The top rail of an underwater vehicle's guard cage has to meet a wall straight ahead or astern before the vehicle does. From the cage's middle, the vehicle's windows reach 171 mm ahead and its thrusters 197 mm astern, and a float 112 mm wide rises through the rail. Four uprights of 6 mm tube join it 92 mm ahead and astern of the middle, 69.5 mm to each side. Foam floats are tied along both sides. A pick-up tab sits at the stern end; 60 N pull on it, astern and 26 degrees upward, 13 mm behind the rail. When the vehicle is hauled, a tow wire bends over the same end and presses it down with about 57 N. The rail works in sea water, and light weight counts because foam has to carry it. 250 are needed a year.

A closed oval of bent tube has no ends to snag. On its centre line it measures 160 × 410 mm, so its outside lies 208 mm from the middle, ahead of the windows and behind the thrusters, and it clears the float at the sides.

The tube is 316, 6 mm with a 1.5 mm wall, for welding and sea water. It weighs about 0.16 kg; solid rod would weigh a third more. The tab's 26 N upward, 129 mm behind the rear uprights and shared by two sides, give 1.7 N m on a section of 19.9 mm³, or 85 MPa. The wire is worse: 57 × 113 / 2 / 19.9 = 162 MPa. That stays below the yield of soft 316, which may be as low as 205 MPa and is what the welds leave at the uprights. A 0.8 mm wall has a section of only 15 mm³ and would come to 215 MPa there, with no reserve at all. The thicker wall costs 0.06 kg, so I ask the side floats' designer for 75 cm³ more foam of 200 kg/m³, which is 35 mm on the length of each of the four slabs. Even so, this end has to be pull-tested.

The sides are long arcs of 407 mm radius and the ends are bent to 42 mm. Between them I leave 16 mm straights, since the bender's clamp needs something straight to hold. The ends meet amidships with a 0.4 mm gap for a butt weld, well away from tab and uprights.

The part in build123d (millimetres):

```python
"""Upper hoop."""

from math import atan2, cos, degrees, radians, sin
from build123d import *

TUBE_D = 6
TUBE_WALL = 1.5  # 0.8 would yield at the rear uprights when the tow wire bends over the end
SEAM_GAP = 0.4
UPPER_W = 160
UPPER_L = 410
UPPER_END_R = 42
UPPER_RUN = 16  # straights between the oval's arcs, for the bender's clamp
UPPER_SIDE_R = ((UPPER_L / 2 - UPPER_END_R) ** 2 + (UPPER_W / 2) ** 2 - UPPER_END_R**2 - UPPER_RUN**2) / (UPPER_W - 2 * UPPER_END_R)


def bent_path(start, heading, toward, moves):
    """The centre line that a bender's moves give: ("FEED", length), ("BEND", angle, radius), ("TURN", angle)."""
    p, h, t, edges = Vector(start), Vector(heading).normalized(), Vector(toward).normalized(), []
    for word, amount, *radius in moves:
        if word == "FEED":
            edges.append(Edge.make_line(p, p := p + h * amount))
        elif word == "TURN":
            t = t * cos(radians(amount)) + h.cross(t) * sin(radians(amount))
        else:
            on = lambda a: p + (h * sin(a) + t * (1 - cos(a))) * radius[0]
            a = radians(amount)
            edges.append(Edge.make_three_point_arc(p, on(a / 2), on(a)))
            p, h, t = on(a), h * cos(a) + t * sin(a), t * cos(a) - h * sin(a)
    return Wire(edges)


def swept(path, d, wall=None):
    plane = Plane(origin=path @ 0, z_dir=path % 0)
    rings = [Wire.make_circle(r, plane) for r in ([d / 2, d / 2 - wall] if wall else [d / 2])]
    sweep(Face(rings[0], rings[1:]), path)


_side_arc = degrees(atan2(UPPER_L / 2 - UPPER_END_R, UPPER_SIDE_R - UPPER_W / 2) - atan2(UPPER_RUN, UPPER_SIDE_R - UPPER_END_R))
_oval_end = [("FEED", UPPER_RUN), ("BEND", 180 - 2 * _side_arc, UPPER_END_R), ("FEED", UPPER_RUN)]
UPPER_HOOP = dict(start=(UPPER_W / 2, 0, 0), heading=(0, 1, 0), toward=(-1, 0, 0),
                  moves=[("BEND", _side_arc, UPPER_SIDE_R), *_oval_end, ("BEND", 2 * _side_arc, UPPER_SIDE_R), *_oval_end, ("BEND", _side_arc - degrees(SEAM_GAP / UPPER_SIDE_R), UPPER_SIDE_R)])
path = UPPER_HOOP

with BuildPart() as tube:
    swept(bent_path(**path), TUBE_D, TUBE_WALL)

result = tube.part
```
